Behind this panel, on the side of a desert vehicle, two fans draw 280 m³/h through dust filters. It must let that air in, keep stones and falling sand off the filters, and carry a camera. The datum is mid-length, midway between two 32 mm rails whose axes are 70 mm above and below; the body's wall is 83 mm inboard of those axes and leans away from 75 mm up, at 39° from upright. The filters are centred 300 mm to each side and are 340 mm long. M5 threads, flush with the rails' outside, are at mid-length 3 mm up, and at 470 mm to each side, 40 mm up and down. The camera has a 22 mm neck with a key and sits at mid-length, 35 mm down. The panel comes off for filter changes. Forty a year.

Sand falls from above and air can come from the side, so the panel is an angle: a slotted face against the rails and a closed shelf over the top.

It is DC01 sheet, 1.5 mm thick and 980 mm long. The face is 156 mm high and lies on both rails. The shelf rests on the upper rail and reaches inward 97 mm, 2 mm short of the wall's line. The wall leans away there, so a bare edge leaves a slit of about 8 mm: it stops larger stones, but some sand falls through to the filters. A clip-on rubber edge seal with a 15 mm bulb on its back therefore runs along the shelf's whole inner edge. Straight inward from that edge the wall is 11 mm away, so the bulb presses on it and closes the slit, even if the fold is a degree out. A single fold with a 4 mm radius also stiffens the long edge.

Air enters by 70 upright slots of 6 × 62 mm, most of them in front of the filters. Their 0.026 m² keep the speed at 280 / 3,600 / 0.026 = 3 m/s, and 6 mm stops most stones. The strips between them are 6 mm wide too.

The camera's 22.3 mm hole has a key recess, so the camera cannot twist out of aim. Five screws hold the panel, so a filter change starts quickly. Slots and holes are laser-cut before folding.

The model, in build123d:

```python
"""Side panel. x points outboard from the rails' axes, y along the vehicle from mid-length, and z up from the ground; the brief's datum is at z = 847."""

import math
from build123d import *

X = Vector(1, 0, 0)
Z = Vector(0, 0, 1)
BOTH = (-1, 1)
CLEAR = {3: 3.4, 4: 4.5, 5: 5.5, 6: 6.6, 8: 9, 10: 11, 12: 13}  # clearance holes for metric screws
PANEL_HOLE = 22.3
PANEL_KEY = (3.2, 24.1)  # the key recess of IEC 60947-5-1, which keeps a fitting from turning: its width, and the size over it and the hole
LONG_BEND_R = 4  # inside radius of the full-length folds
SKIN = 1.5
BODY_X = 622
RAIL_D = 32
RAIL_X = 705
RAIL_Z = (777, 917)
RAIL_MID = sum(RAIL_Z) / 2
SIDE_PANEL_Y = 490
SIDE_PANEL_SCREW_Y, SIDE_PANEL_SCREW_Z, SIDE_PANEL_MIDDLE_Z = 470, (-40, 40), 850
SIDE_VENT_Y, SIDE_VENT_Z, SIDE_VENT_SLOTS, SIDE_VENT_PITCH, SIDE_CAMERA_Z = 40, (822, 884), 35, 12, 812


def sin(angle):
    return math.sin(math.radians(angle))


def cos(angle):
    return math.cos(math.radians(angle))


def tan(angle):
    return math.tan(math.radians(angle))


def both_sides(half):
    """A closed outline from its right half."""
    return [*half, *[(-u, v) for u, v in reversed(half)]]


def facing(point, out):
    """The plane at a point that looks along out; its y points up, or forward if it lies level."""
    return Plane(point, x_dir=Z.cross(out) if abs(out.Z) < 0.99 else X, z_dir=out)


def slab(plane, outline, thickness, radius=0, mode=Mode.ADD):
    """Extrudes a polygon from a plane."""
    with BuildSketch(plane) as sketch:
        Polygon(*outline, align=None)
        if radius:
            fillet(sketch.vertices(), radius)
    extrude(sketch.sketch, amount=thickness, dir=plane.z_dir, mode=mode)


def rods(points, way, diameter, length, mode=Mode.ADD):
    """Cylinders that start at the points."""
    with Locations(*[Plane(p, z_dir=way) for p in points]):
        Cylinder(diameter / 2, length, align=(Align.CENTER, Align.CENTER, Align.MIN), mode=mode)


def holes(points, way, diameter, reach=12):
    """Holes through the wall at the points."""
    rods([Vector(p) - Vector(way) * reach for p in points], way, diameter, 2 * reach, Mode.SUBTRACT)


def keyed_holes(points, way):
    """Panel holes with the key recess at the top."""
    width, over = PANEL_KEY
    holes(points, way, PANEL_HOLE)
    for point in points:
        slab(facing(point, way).offset(-6), both_sides([(width / 2, 0), (width / 2, over - PANEL_HOLE / 2)]), 12, mode=Mode.SUBTRACT)


def fold(thickness, radius, inside, *facets):
    """Folds sheet. Facets are corner lists on the face that looks at the point inside; each later facet begins with the edge that it hangs on."""
    corners = [[Vector(p) for p in facet] for facet in facets]
    middles = [sum(rim, Vector()) / len(rim) for rim in corners]
    first = sum((p.cross(q) for p, q in zip(corners[0], corners[0][1:] + corners[0][:1])), Vector()).normalized()
    normals, rims, bends = [first if first.dot(middles[0] - Vector(inside)) > 0 else -first], list(corners), []

    def trimmed(rim, point, way):
        kept = []
        for p, q in zip(rim, rim[1:] + rim[:1]):
            a, b = (p - point).dot(way), (q - point).dot(way)
            kept += [p] * (a > -1e-7) + ([p + (q - p) * (a / (a - b))] if a * b < -1e-9 else [])
        return kept

    for child, (a, b, *_) in enumerate(corners[1:], 1):
        along = (b - a).normalized()
        parent = next(k for k in range(child) if all(abs((p - middles[k]).dot(normals[k])) < 1e-4 for p in (a, b)))
        out, on = [(v - along * v.dot(along)).normalized() for v in (a - middles[parent], middles[child] - a)]
        normal, angle = normals[parent], out.get_angle(on)
        sense = 1 if on.dot(normal) > 0 else -1
        reach = radius + thickness * (sense > 0)
        setback = reach * tan(angle / 2)
        normals.append(normal * cos(angle) - out * (sense * sin(angle)))
        rims[parent], rims[child] = trimmed(rims[parent], a - out * setback, -out), trimmed(rims[child], a + on * setback, on)
        bends.append((parent, child, a - out * setback, a + on * setback, along, out, on, sense, reach, angle))
    solids = [Solid.extrude(Face(Wire.make_polygon(rim)), normal * thickness) for rim, normal in zip(rims, normals)]
    for parent, child, start, end, along, out, on, sense, reach, angle in bends:
        spans = [[(p - point).dot(along) for p in rims[k] if abs((p - point).dot(way)) < 1e-5] for k, point, way in ((parent, start, out), (child, end, on))]
        p, q, normal = start + along * max(map(min, spans)), start + along * min(map(max, spans)), normals[parent]
        edge = Face(Wire.make_polygon([p, q, q + normal * thickness, p + normal * thickness]))
        solids.append(Solid.revolve(edge, angle, Axis(start + normal * (sense * reach), out.cross(normal) * sense)))
    add(solids[0].fuse(*solids[1:], tol=1e-5))


def channel(thickness, radius, inside, section, ys, base=0):
    """Folds a section of (x, z) that runs along y; base numbers the facet that stays flat."""
    strip = lambda p, q: [(p[0], ys[0], p[1]), (p[0], ys[1], p[1]), (q[0], ys[1], q[1]), (q[0], ys[0], q[1])]
    onward, backward = section[base:], section[base::-1]
    fold(thickness, radius, inside, *map(strip, onward, onward[1:]), *map(strip, backward, backward[1:]))


with BuildPart() as panel:
    x, top = RAIL_D / 2, RAIL_Z[1] + RAIL_D / 2
    # The shelf's inner edge takes a clip-on seal, whose 15 mm bulb closes the slit to the leaning wall; it is not drawn
    channel(SKIN, LONG_BEND_R, (-50, 0, RAIL_MID), [(x, RAIL_Z[0]), (x, top), (BODY_X + 2 - RAIL_X, top)], (-SIDE_PANEL_Y, SIDE_PANEL_Y))
    with BuildSketch(Plane.YZ.offset(x)):
        with Locations(*[(s * (SIDE_VENT_Y + k * SIDE_VENT_PITCH), sum(SIDE_VENT_Z) / 2) for s in BOTH for k in range(SIDE_VENT_SLOTS)]):
            Rectangle(6, SIDE_VENT_Z[1] - SIDE_VENT_Z[0])
    extrude(amount=SKIN, mode=Mode.SUBTRACT)
    keyed_holes([(x, 0, SIDE_CAMERA_Z)], X)
    holes([(x, 0, SIDE_PANEL_MIDDLE_Z)], X, CLEAR[5])
    holes([(x, s * SIDE_PANEL_SCREW_Y, RAIL_MID + z) for s in BOTH for z in SIDE_PANEL_SCREW_Z], X, CLEAR[5])

result = panel.part
```
